The circuit inside a 1200 V module needs an insulating filling that keeps moisture off bare chips and wires, and doesn't pull on them as they heat up. Heights are from the heat sink, in mm.
- Floor: baseplate, z 3. The housing is glued and sealed to it before filling.
- To be covered: bond wires up to z 7.4, solder tails of the control tabs up to 11.4, insulated leads up to 11.5.
- Webs between the power terminals end at z 11.5 and must dip in. At the walls they end at z 14, where air has to pass.
- Lowest ceiling: the terminals' plastic sleeves, z 14.5.
- Filling is through slits in a floor above.
- Temperature swing: about 100 K.
- 50,000 a year.

Bond wires can't bear a hard resin that expands around them, so the filling is a soft silicone gel. It is poured under vacuum, so that no bubbles stay beneath the wire loops, and cured in place. It takes its shape from all that it surrounds; only its level is free.

That level is z 12.5. It covers the leads by 1.0 mm, the solder tails by 1.1 mm and the highest bond loop by 5.1 mm. The webs dip 1 mm into it, which closes the direct way over its surface from one terminal to the next.

Silicone gel grows by about a tenth in volume over 100 K. On a depth of 9.5 mm, that lifts the surface by roughly 1 mm, to z 13.5. The air passages at z 14 stay open, and the sleeves above are not pushed.

The model, in FreeCAD:

```python
"""Gel. It covers the whole circuit, and leaves air above for its swelling."""

import math
import FreeCAD as App
import Part
from FreeCAD import Vector

BASE_T = 3
CASE_L, CASE_W, WALL = 106, 60.6, 2
SHOULDER = 23
RECESS_X, RECESS_Y, RECESS_R = 40, 17, 6.5
CORNER_R, EDGE_R, DRAFT, FIT_DRAFT, PLAY = 1, 0.4, 1, 0.5, 0.15
PITCH = 28
WELL_FLOOR = 21
WEB_T, WEB_W, WEB_EDGE = 1.4, 50, 11.5  # webs between the terminals dip into the gel
BEAD_W, BEAD_H, GEL_TOP = 1, 0.8, 12.5
TERMINAL_L, TERMINAL_T, BEND_R = 13.5, 1.2, 1
HIP_Z, LOOP_Y, KNEE_Z, SHIN_Y, TOE_Y = 18, 17, 10, 2.6, 7.5  # springy loop and foot of each leg
TAB_W, TAB_T, TAB_X, TAB_INNER, TAB_OUTER = 2.8, 0.5, 48, 7.5, 13.5
TAB_R = 0.25
TAB_ROOT_Z = 19.5
TAIL_L, EYE_D, UPPER_EYE, LOWER_EYE = 7.5, 0.8, 10, 7.5  # solder tail under the gel, with an eye for each substrate's lead
HOLDER_L, POST_W = 5.6, 2.6
PAIR_D = 2
LANE_X = 38.5
CLIP_L, CLIP_T, CLIP_Y, CLIP_Z, THROAT = 4, 1, 21, 10.5, 1.6
FORK_T, FORK_H, FORK_GAP, FORK_REACH = 2, 4.4, 1.8, 1.5
TILE_L, TILE_W, TILE_T, TILE_Y, FOIL_T, FOIL_R = 74, 27, 0.38, 14, 0.3, 0.4
SOLDER_T = 0.25  # under each substrate; the terminals stand on top of it
MARGIN, GAP, MINUS_L, MINUS_W, SIGNAL_W, LANDING_W = 1, 0.8, 40, 8.7, 1.2, 2.7
IGBT, DIODE, CHIP_T = 10.5, 7.3, 0.2  # the thin solder under chips and feet is a join without thickness
IGBT_X, DIODE_X, CHOPPER_YS = 14.2, 4.2, (14.5, 22.5)
BOND_D, BOND_SPAN, BOND_PITCH, IGBT_BONDS, DIODE_BONDS = 0.4, 7.8, 0.75, 10, 8
GATE_D, GATE_SPAN = 0.3, 5.8  # feet and loops keep clear of the chips' high-voltage rims
LOOP_ANGLE, LOOP_R, BOND_FOOT, SQUASH = 45, 1, 0.8, 0.03
TILE_Z = BASE_T + SOLDER_T + FOIL_T
TRACK_Z = TILE_Z + TILE_T
CHIP_Z = TRACK_Z + FOIL_T
COPPER_X, COPPER_IN, COPPER_OUT = TILE_L / 2 - MARGIN, TILE_Y - TILE_W / 2 + MARGIN, TILE_Y + TILE_W / 2 - MARGIN
GATE_Y = COPPER_OUT - SIGNAL_W / 2
SENSE_Y = GATE_Y - SIGNAL_W - GAP
ROW_IN, ROW_OUT, ROW_END = COPPER_IN + MINUS_W + GAP, SENSE_Y - SIGNAL_W / 2 - GAP, MINUS_L / 2 + GAP  # the row of IGBTs
ROW_Y, LANDING_X, LANDING_END = (ROW_IN + ROW_OUT) / 2, ROW_END + LANDING_W / 2, ROW_END + LANDING_W
WELL_Y, PAIR_W, EYE_X = (TAB_INNER + TAB_OUTER) / 2, TAB_OUTER - TAB_INNER + POST_W, TAB_W / 2 - TAIL_L
X_AXIS, Y_AXIS, Z_AXIS = Vector(1, 0, 0), Vector(0, 1, 0), Vector(0, 0, 1)
UP, DOWN = App.Rotation(), App.Rotation(X_AXIS, 180)
RIGHT, LEFT = App.Rotation(Y_AXIS, 90), App.Rotation(Y_AXIS, -90)


def rectangle(length, width):
    return [(x * length / 2, y * width / 2) for x, y in [(-1, -1), (1, -1), (1, 1), (-1, 1)]]


def at(x=0, y=0, z=0, turn=0):
    return App.Placement(Vector(x, y, z), App.Rotation(Z_AXIS, turn))


def rounded(points, radii, closed=True):
    """A wire along the points, with an arc at each corner."""
    count = len(points)
    arcs = []
    for i in range(count) if closed else range(1, count - 1):
        corner, radius = points[i], radii[i]
        back = (points[i - 1] - corner).normalize()
        ahead = (points[(i + 1) % count] - corner).normalize()
        half = back.getAngle(ahead) / 2
        reach = radius / math.tan(half)
        middle = corner + (back + ahead).normalize() * (radius / math.sin(half) - radius)
        arcs.append((corner + back * reach, middle, corner + ahead * reach))
    here = arcs[-1][2] if closed else points[0]
    edges = []
    for start, middle, end in arcs:
        edges += [Part.LineSegment(here, start).toShape(), Part.Arc(start, middle, end).toShape()]
        here = end
    if not closed:
        edges.append(Part.LineSegment(here, points[-1]).toShape())
    return Part.Wire(edges)


def frustum(length, width, height, draft, base, turn=UP):
    """A drafted block, from the centre of its base."""
    inset = height * math.tan(math.radians(draft))
    sections = []
    for shrink, z in [(0, 0), (inset, height)]:
        corners = [Vector(x, y, z) for x, y in rectangle(length - 2 * shrink, width - 2 * shrink)]
        sections.append(Part.makePolygon(corners + corners[:1]))
    block = Part.makeLoft(sections, True, True)
    block.Placement = App.Placement(base, turn)
    return block


TAB_TAIL = [(x, UPPER_EYE + TAB_W / 2) for x in (-TAB_W / 2, -TAIL_L)] + [(x, LOWER_EYE - TAB_W / 2) for x in (-TAIL_L, TAB_W / 2)]
TAB = [(TAB_W / 2, TAB_ROOT_Z), (-TAB_W / 2, TAB_ROOT_Z)] + TAB_TAIL
BACKING, MINUS, SIGNAL = rectangle(TILE_L - MARGIN, TILE_W - MARGIN), rectangle(MINUS_L, MINUS_W), rectangle(MINUS_L, SIGNAL_W)
MIDPOINT = [(-COPPER_X, COPPER_IN), (-ROW_END, COPPER_IN), (-ROW_END, ROW_IN), (LANDING_END, ROW_IN), (LANDING_END, COPPER_OUT),
            (ROW_END, COPPER_OUT), (ROW_END, ROW_OUT), (-ROW_END, ROW_OUT), (-ROW_END, COPPER_OUT), (-COPPER_X, COPPER_OUT)]
PLUS = [(ROW_END, COPPER_IN), (COPPER_X, COPPER_IN), (COPPER_X, COPPER_OUT), (LANDING_END + GAP, COPPER_OUT),
        (LANDING_END + GAP, ROW_IN - GAP), (ROW_END, ROW_IN - GAP)]
SIDES = (-1, 1)
leg_places = [at(x, turn=turn) for x in (-PITCH, 0, PITCH) for turn in (0, 180)]  # midpoint, DC minus, DC plus
tab_places = [at(TAB_X, y) for y in (-TAB_OUTER, -TAB_INNER, TAB_INNER, TAB_OUTER)]  # the dead pair, emitter, gate
fork_seat, clip_seats = (LANE_X, 0, LOWER_EYE), [(PITCH, s * CLIP_Y, CLIP_Z) for s in SIDES]  # where the control leads are held
solder_places = [at(0, s * TILE_Y, BASE_T) for s in SIDES]
backing_places = [at(0, s * TILE_Y, TILE_Z - FOIL_T / 2) for s in SIDES]
tile_places = [at(0, s * TILE_Y, TILE_Z) for s in SIDES]
track_places = [App.Placement(Vector(0, 0, TRACK_Z + FOIL_T / 2), flip) for flip in (DOWN, UP)]
minus_places = [p * at(y=COPPER_IN + MINUS_W / 2) for p in track_places]
signal_places = [p * at(y=y) for p in track_places for y in (GATE_Y, SENSE_Y)]
igbt_places = [at(x, s * ROW_Y, CHIP_Z, -90 * s) for s in SIDES for x in (-IGBT_X, IGBT_X)]
diode_places = [at(x, s * ROW_Y, CHIP_Z, -90 * s) for s in SIDES for x in (-DIODE_X, DIODE_X)]  # reverse diodes
diode_places += [at(LANDING_X + BOND_SPAN, s * y, CHIP_Z, 180) for s in SIDES for y in CHOPPER_YS]  # chopper diodes
bond_places = [chip * at(y=(i - (count - 1) / 2) * BOND_PITCH)
               for chips, count in [(igbt_places, IGBT_BONDS), (diode_places, DIODE_BONDS)]
               for chip in chips for i in range(count)]
gate_places = [chip * at(turn=180) * at(y - GATE_SPAN - ROW_Y, aside)
               for chip in igbt_places for y, aside in [(GATE_Y, 0), (SENSE_Y, IGBT / 4)]]


def case_plan(inset=0, corner=CORNER_R, z=BASE_T):
    """The walls' outline on the baseplate, with a recess for the screw at each corner."""
    end, side = CASE_L / 2 - inset, CASE_W / 2 - inset
    x, y = RECESS_X - inset, RECESS_Y - inset
    quarter = [(end, y, corner), (x, y, RECESS_R + inset), (x, side, corner)]
    outline = quarter + [(-a, b, r) for a, b, r in reversed(quarter)]
    outline += [(-a, -b, r) for a, b, r in quarter] + [(a, -b, r) for a, b, r in reversed(quarter)]
    return rounded([Vector(a, b, z) for a, b, r in outline], [r for a, b, r in outline])


def bead_layer(inset):
    return Part.Face(case_plan(inset)).extrude(Vector(0, 0, BEAD_H))


def housing_room():
    """The hollow of the housing, from its rim up to the top of the gel."""
    height = GEL_TOP - BASE_T
    inset = height * math.tan(math.radians(DRAFT))
    room = Part.makeLoft([case_plan(WALL), case_plan(WALL + inset, CORNER_R - inset, GEL_TOP)], True, True)
    webs = [frustum(WEB_T, WEB_W, SHOULDER - WEB_EDGE, FIT_DRAFT, Vector(s * PITCH / 2, 0, SHOULDER), DOWN) for s in SIDES]
    room = room.cut(webs)
    extras = [bead_layer(WALL - BEAD_W)]  # rebate for the sealing bead
    # room for the tab holder
    extras.append(frustum(HOLDER_L + 4 * PLAY, 2 * WELL_Y, height, FIT_DRAFT, Vector(TAB_X, 0, BASE_T)))
    for s in SIDES:  # and for its heads
        extras.append(frustum(HOLDER_L + 4 * PLAY, PAIR_W + 4 * PLAY, height, FIT_DRAFT, Vector(TAB_X, s * WELL_Y, BASE_T)))
    return room.multiFuse(extras).removeSplitter()


def make_terminal_leg():
    """One leg of a power terminal, from its hip to the tip of its foot."""
    foot = CHIP_Z + TERMINAL_T / 2
    path = [(LOOP_Y, HIP_Z), (LOOP_Y, KNEE_Z), (SHIN_Y, KNEE_Z), (SHIN_Y, foot), (TOE_Y, foot)]
    middle = rounded([Vector(0, y, z) for y, z in path], [BEND_R + TERMINAL_T / 2] * len(path), closed=False)
    strip = [Vector(x, LOOP_Y + y, HIP_Z) for x, y in rectangle(TERMINAL_L, TERMINAL_T)]
    return middle.makePipeShell([Part.makePolygon(strip + strip[:1])], True, False)


def clip_section(x, inset):
    """The seat opens upward, and carries a pair of leads over the bond wires."""
    half = PAIR_D / 2 + CLIP_T - inset
    radius, seat = EDGE_R - inset, PAIR_D / 2 + inset
    inner, outer, floor, lip = CLIP_Y - half, CLIP_Y + half, CLIP_Z - half, CLIP_Z + PAIR_D / 2 + EDGE_R - inset
    near, far, top = CLIP_Y - THROAT / 2 - inset, CLIP_Y + THROAT / 2 + inset, HIP_Z - inset
    aside = far + radius - CLIP_Y
    rise = math.sqrt((seat + radius) ** 2 - aside ** 2)
    slope = math.atan2(rise, aside)
    throat_z = CLIP_Z + rise

    def arc(y, z, r, angles):
        return Part.Arc(*[Vector(x, y + r * math.cos(a), z + r * math.sin(a)) for a in angles]).toShape()

    corners = [(near, throat_z), (near, top), (inner, top), (inner, floor), (outer, floor), (outer, lip), (far, lip), (far, throat_z)]
    outline = rounded([Vector(x, y, z) for y, z in corners], [radius] * len(corners), closed=False)
    return Part.Wire(outline.Edges + [
        arc(CLIP_Y + aside, throat_z, radius, (math.pi, math.pi + slope / 2, math.pi + slope)),
        arc(CLIP_Y, CLIP_Z, seat, (slope, -math.pi / 2, math.pi - slope)),
        arc(CLIP_Y - aside, throat_z, radius, (-slope, -slope / 2, 0))])


def make_clip():
    inset = CLIP_L / 2 * math.tan(math.radians(FIT_DRAFT))
    return Part.makeLoft([clip_section(-CLIP_L / 2, inset), clip_section(0, 0), clip_section(CLIP_L / 2, inset)], True, True)


def make_control_tab():
    outline = rounded([Vector(x, -TAB_T / 2, z) for x, z in TAB], [TAB_R] * len(TAB))
    tab = Part.Face(outline).extrude(Vector(0, TAB_T, 0))
    eyes = [Part.makeCylinder(EYE_D / 2, TAB_T, Vector(EYE_X, -TAB_T / 2, z), Y_AXIS) for z in (UPPER_EYE, LOWER_EYE)]
    return tab.cut(eyes)


def holder_body():
    """A post round each tab, and the fork for the leads."""
    height = WELL_FLOOR - PLAY - BASE_T
    depth = HOLDER_L / 2
    half = frustum(height, 2 * WELL_Y + PAIR_W, depth, FIT_DRAFT, Vector(TAB_X, 0, BASE_T + height / 2), RIGHT)
    half = half.makeChamfer(EDGE_R, [e for e in half.Edges if e.CenterOfMass.x > TAB_X + depth - 0.01])
    windows = [(0, 2 * WELL_Y - PAIR_W, height - 3 * WALL)]
    windows += [(s * WELL_Y, PAIR_W - 2 * POST_W, height - 2 * WALL) for s in SIDES]
    half = half.cut([frustum(tall, width, depth, -FIT_DRAFT, Vector(TAB_X, y, BASE_T + WALL + tall / 2), RIGHT)
                     for y, width, tall in windows])
    # stem of the lead fork
    bottom, top = BASE_T + WALL / 2, LOWER_EYE + FORK_H / 2
    stem = [frustum(top - bottom, FORK_T, depth, FIT_DRAFT, Vector(TAB_X, 0, (bottom + top) / 2), turn) for turn in (LEFT, RIGHT)]
    # the fork
    fork = frustum(FORK_H, FORK_T, TAB_X - LANE_X + FORK_REACH, FIT_DRAFT, Vector(TAB_X, 0, LOWER_EYE), LEFT)
    # its slot opens along the pull
    tip, gap = LANE_X - FORK_REACH, FORK_GAP / 2
    mouth = [(LANE_X, -gap), (tip + EDGE_R, -gap), (tip - EDGE_R, -gap - 2 * EDGE_R),
             (tip - EDGE_R, gap + 2 * EDGE_R), (tip + EDGE_R, gap), (LANE_X, gap)]
    points = [Vector(x, -FORK_T, LOWER_EYE + z) for x, z in mouth]
    end = Part.Arc(points[-1], Vector(LANE_X + gap, -FORK_T, LOWER_EYE), points[0]).toShape()
    slot = Part.Face(Part.Wire(Part.makePolygon(points).Edges + [end])).extrude(Vector(0, 2 * FORK_T, 0))
    other_half = half.mirror(Vector(TAB_X, 0, 0), X_AXIS)
    return half.multiFuse([other_half, fork.cut(slot)] + stem).removeSplitter()


def slab(length, width, thickness):
    return Part.makeBox(length, width, thickness, Vector(-length / 2, -width / 2, 0))


def make_tile():
    return slab(TILE_L, TILE_W, TILE_T)


def make_solder_preform():
    """It melts between baseplate and backing foil, and sets the thickness of their joint."""
    return slab(TILE_L - MARGIN, TILE_W - MARGIN, SOLDER_T)


def make_igbt_chip():
    """Collector below; emitter and gate on top."""
    return slab(IGBT, IGBT, CHIP_T)


def make_diode_chip():
    """Cathode below, anode on top."""
    return slab(DIODE, DIODE, CHIP_T)


def foil(outline):
    shape = rounded([Vector(x, y, -FOIL_T / 2) for x, y in outline], [FOIL_R] * len(outline))
    return Part.Face(shape).extrude(Vector(0, 0, FOIL_T))


def make_backing_foil():
    return foil(BACKING)


def make_midpoint_track():
    """Carries the IGBTs and reverse diodes, and takes the wires from the chopper diodes' anodes."""
    return foil(MIDPOINT)


def make_minus_track():
    """Takes the wires from the emitters and from the reverse diodes' anodes."""
    return foil(MINUS)


def make_plus_track():
    """Carries the chopper diodes."""
    return foil(PLUS)


def make_signal_track():
    """Gate, or emitter sense; it carries no load current."""
    return foil(SIGNAL)


def loop_path(d, span):
    """A bond's corners, as (x, z): a foot on the chip at x = 0, an arch, and a foot on the track at x = span."""
    slope = math.tan(math.radians(LOOP_ANGLE))
    heel = BOND_FOOT / 2 + LOOP_R * math.tan(math.radians(LOOP_ANGLE / 2))
    low, crest = d / 2 - SQUASH, (span - CHIP_T / slope) / 2
    return [(-BOND_FOOT / 2, low + CHIP_T), (heel, low + CHIP_T), (crest, low + CHIP_T + (crest - heel) * slope),
            (span - heel, low), (span + BOND_FOOT / 2, low)]


def loop(d, span):
    points = [Vector(x, 0, z) for x, z in loop_path(d, span)]
    middle = rounded(points, [LOOP_R] * len(points), closed=False)
    section = Part.Wire([Part.Circle(points[0], X_AXIS, d / 2).toShape()])
    return middle.makePipeShell([section], True, False)


def make_bond_wire():
    return loop(BOND_D, BOND_SPAN)


def make_gate_wire():
    return loop(GATE_D, GATE_SPAN)


def make_sealing_bead():
    return bead_layer(WALL - BEAD_W).cut(bead_layer(WALL))


def placed(piece, places):
    return [piece.transformed(place.toMatrix()) for place in places]


# It also flows round the control leads, whose room is cut out of it only in the fork and clips
covered = [(make_backing_foil(), backing_places), (make_tile(), tile_places), (make_midpoint_track(), track_places),
           (make_plus_track(), track_places), (make_minus_track(), minus_places), (make_signal_track(), signal_places),
           (make_igbt_chip(), igbt_places), (make_diode_chip(), diode_places), (make_terminal_leg(), leg_places),
           (make_bond_wire(), bond_places), (make_gate_wire(), gate_places), (make_control_tab(), tab_places),
           (make_solder_preform(), solder_places)]
gel = housing_room()
gel = gel.cut(make_sealing_bead()).removeSplitter()
gel = gel.cut(holder_body())
gel = gel.cut(placed(make_clip(), leg_places))
x, y, z = fork_seat
gel = gel.cut(Part.makeCylinder(PAIR_D / 2 + PLAY, FORK_T, Vector(x, y - FORK_T / 2, z), Y_AXIS))
for x, y, z in clip_seats:
    gel = gel.cut(Part.makeCylinder(PAIR_D / 2 + PLAY, CLIP_L, Vector(x - CLIP_L / 2, y, z), X_AXIS))
gel = gel.cut([piece for shape, places in covered for piece in placed(shape, places)])

result = gel.removeSplitter()
Part.show(result)
```
